A robot's open-topped body is closed by two flat panels, a lid and a control panel, each 3.04 mm thick. The part wanted carries both and ties them to the body. Sizes in mm from the drive axle's middle, x across, y rearward.

- The body's rim measures 227 x 307, centred on y 99, with M4 threads at x ±107, y −48 and 246.
- The panels together cover 224.4 x 304.4, flush with the part's top. They meet at y 170, stepping to y 178 for |x| under 54.
- M4 screws hold the lid at x ±49.5, y 141, and the control panel at x ±63.5, y 177.
- Cable plugs of radius 12 sit in the panel edges at x ±73 in front, x 73 behind, y 102 on both sides, and x 0 at the seam. They reach 1.5 below the panels; 4 mm cables pass down through them.
- Load: 100 N on the lid. People lift the robot by this edge.
- Yearly need: 300.

The part is a flat ring with a ledge, so I laser cut it from 6.35 mm 6061 plate and mill only what needs depth. It is then anodised.

The outline is 230 x 310 mm, 1.5 mm proud of the body all round. A rebate 3.04 mm deep sets the panels flush and leaves a 2.5 mm lip round them, with 3.31 mm of metal below. The ring is 8 mm wide, which gives the panels a 5.5 mm ledge.

A 32 mm cross bar runs under the seam; without it both panels would have a free edge over 214 mm. Its ears reach the lid's screws. The four seam screws need a stronger thread than 3.31 mm of aluminium gives, so the holes are 5.4 mm for pressed-in nuts.

Under each edge plug a pocket 1.7 mm deep clears its foot, and a round notch lets the cable down; the seam's plug has an opening through the bar. The lower edges are broken by 0.3 mm for fingers and cables. So are the upper edges of the five round notches, on the pockets' floors. They stand 2.2 mm inward of the panels' edge, so a cable bends over them and could chafe if they were sharp.

The model, in CadQuery:

```python
"""Deck frame. x and y are from the drive axle's middle; z = 0 is the frame's underside."""

import cadquery as cq

SIDES = (-1, 1)  # right (-x) and left (+x); forward is -y
CLEAR = {3: 3.4, 4: 4.5, 5: 5.5}
WHEELBASE = 198
DECK_W = 230
DECK_L = 310
DECK_R = 9
DECK_Y = WHEELBASE / 2
FRAME_T, FRAME_W, FRAME_LIP, FRAME_EDGE = 6.35, 8, 2.5, 0.5
FRAME_BREAK = 0.3  # inside the lip, on the notches' upper edges, and on the lower edges, where fingers lift the robot and cables pass
PANEL_T, PANEL_GAP = 3.04, 0.3
PANEL_X = DECK_W / 2 - FRAME_LIP - PANEL_GAP
PANEL_FRONT, PANEL_REAR = (DECK_Y + s * (DECK_L / 2 - FRAME_LIP - PANEL_GAP) for s in SIDES)
SEAM_GAP = 0.6
TONGUE_Y = 178
CORNER_SCREWS = [(s * (DECK_W / 2 - 8), DECK_Y + e * (DECK_L / 2 - 8)) for e in SIDES for s in SIDES]
LID_SCREWS = [(s * 49.5, 141) for s in SIDES]
PANEL_SCREWS = [(s * 63.5, 177) for s in SIDES]
BAR_Y, BAR_W, EAR_R, CLINCH_HOLE = 171, 32, 8, 5.4  # cross bar under the seam
PLUG_R = 12
PLUG_FOOT = 1.5
LID_PLUGS = [(-73, PANEL_FRONT, 180), (73, PANEL_FRONT, 180), (-PANEL_X, 102, 90), (PANEL_X, 102, -90), (0, TONGUE_Y - SEAM_GAP / 2, 0)]
PANEL_PLUGS = [(73, PANEL_REAR, 0)]
EDGE_PLUGS = LID_PLUGS[:-1] + PANEL_PLUGS
RELIEF_W, RELIEF_DEPTH = 2 * PLUG_R + 2, PLUG_FOOT + 0.2  # room for the plugs' lower flanges
NOTCH_R = 8
NOTCH_LAND = 5


def at_edge_plugs(dy):
    """Places dy outward from each edge plug, turned with it."""
    return [cq.Location((x, y, 0), (0, 0, 1), angle) * cq.Location((0, dy, 0)) for x, y, angle in EDGE_PLUGS]


def frame_openings():
    """The deck frame's openings in plan: they leave a ring with corner gussets, the cross bar and a notch under each cable plug."""
    return (
        cq.Sketch()
        .push([(0, DECK_Y)])
        .rect(DECK_W - 2 * FRAME_W, DECK_L - 2 * FRAME_W)
        .push(CORNER_SCREWS)
        .rect(2 * EAR_R, 2 * EAR_R, mode="s")
        .push([(0, BAR_Y)])
        .rect(DECK_W, BAR_W, mode="s")
        .push([(x, y - EAR_R + (BAR_Y - y) / 2) for x, y in LID_SCREWS])
        .rect(2 * EAR_R, BAR_Y - LID_SCREWS[0][1], mode="s")
        .push([(0, TONGUE_Y - PLUG_R / 2)])
        .rect(RELIEF_W + 2, PLUG_R + 4)
        .push(at_edge_plugs(FRAME_LIP + PANEL_GAP - NOTCH_LAND - NOTCH_R))
        .circle(NOTCH_R)
        .reset()
        .clean()
        .vertices()
        .fillet(3.5)
        .reset()
    )


def plug_reliefs():
    return (
        cq.Sketch()
        .push(at_edge_plugs(PANEL_GAP - RELIEF_W / 2))
        .rect(RELIEF_W + 4, RELIEF_W)
        .reset()
        .vertices()
        .fillet(3.5)
        .reset()
    )


openings = cq.Workplane("XY").placeSketch(frame_openings()).extrude(FRAME_T)
recess = (
    cq.Workplane("XY", origin=(0, DECK_Y, FRAME_T - PANEL_T))
    .box(DECK_W - 2 * FRAME_LIP, DECK_L - 2 * FRAME_LIP, PANEL_T, centered=(True, True, False))
    .edges("|Z")
    .fillet(DECK_R - FRAME_LIP)
)
reliefs = cq.Workplane("XY", origin=(0, 0, FRAME_T - PANEL_T)).placeSketch(plug_reliefs()).extrude(-RELIEF_DEPTH)

# the top face's inner edges lie within this box, its outer ones do not
lip_inside = cq.selectors.BoxSelector(
    (-DECK_W / 2 + FRAME_LIP - 0.5, DECK_Y - DECK_L / 2 + FRAME_LIP - 0.5, FRAME_T - 1),
    (DECK_W / 2 - FRAME_LIP + 0.5, DECK_Y + DECK_L / 2 - FRAME_LIP + 0.5, FRAME_T + 1),
    boundingbox=True,
)

frame = (
    cq.Workplane("XY", origin=(0, DECK_Y, 0))
    .box(DECK_W, DECK_L, FRAME_T, centered=(True, True, False))
    .edges("|Z")
    .fillet(DECK_R)
    .faces(">Z")
    .edges()
    .chamfer(FRAME_EDGE)
    .cut(openings)
    .faces("<Z")
    .edges()
    .chamfer(FRAME_BREAK)
    .cut(recess)
    .faces(">Z")
    .edges(lip_inside)
    .chamfer(FRAME_BREAK)
    .cut(reliefs)
)
notch_arcs = frame.edges("%CIRCLE").filter(lambda e: abs(e.radius() - NOTCH_R) < 0.01)
frame = notch_arcs.edges(">Z").chamfer(FRAME_BREAK)  # on the pockets' floors, where cables bend; the break runs on round the notches' mouths
frame = (
    frame.copyWorkplane(cq.Workplane("XY", origin=(0, 0, FRAME_T)))
    .pushPoints(CORNER_SCREWS)
    .hole(CLEAR[4])
    .pushPoints(LID_SCREWS + PANEL_SCREWS)
    .hole(CLINCH_HOLE)
)

result = frame
```
